The suspension spring of a tracked tractor works inside a steel can, 101.6 mm outside and 95.6 mm inside, and pushes against the closure at one end of it. That closure is wanted here, 300 a year. The coil is 88 mm outside and 60 mm inside. It presses with 4.5 kN at rest and 10 kN if it ever goes solid. A 19.05 mm rod slides in and out through the middle as the wheels move, and this part keeps it central. Slush and grit reach the outside.

I make this a flat disc, laser-cut from 6.35 mm S355 and welded round the can's rim. It has the can's own 101.6 mm diameter, so the two edges line up for the weld.

The coil pushes at a mean radius of 37 mm, and the can's wall holds the disc at 49.3 mm. At 10 kN the moment across a diameter is 10,000 / π × 12.3 = 39 Nm. Less the hole, the section is 82 mm wide, which gives about 71 MPa.

The hole is 19.4 mm, so the rod has 0.35 mm of play: enough to slide, and close enough to guide it. The disc is painted after welding, with the hole masked, because paint would take up that play.

The part in CadQuery (millimetres):

```python
"""Can end."""

import cadquery as cq

LUG = 6.35
CAN_D = 101.6
ROD_D = 19.05

d = CAN_D
length = LUG
bore = ROD_D + 0.35

result = cq.Workplane("XY").circle(d / 2).circle(bore / 2).extrude(length)
```
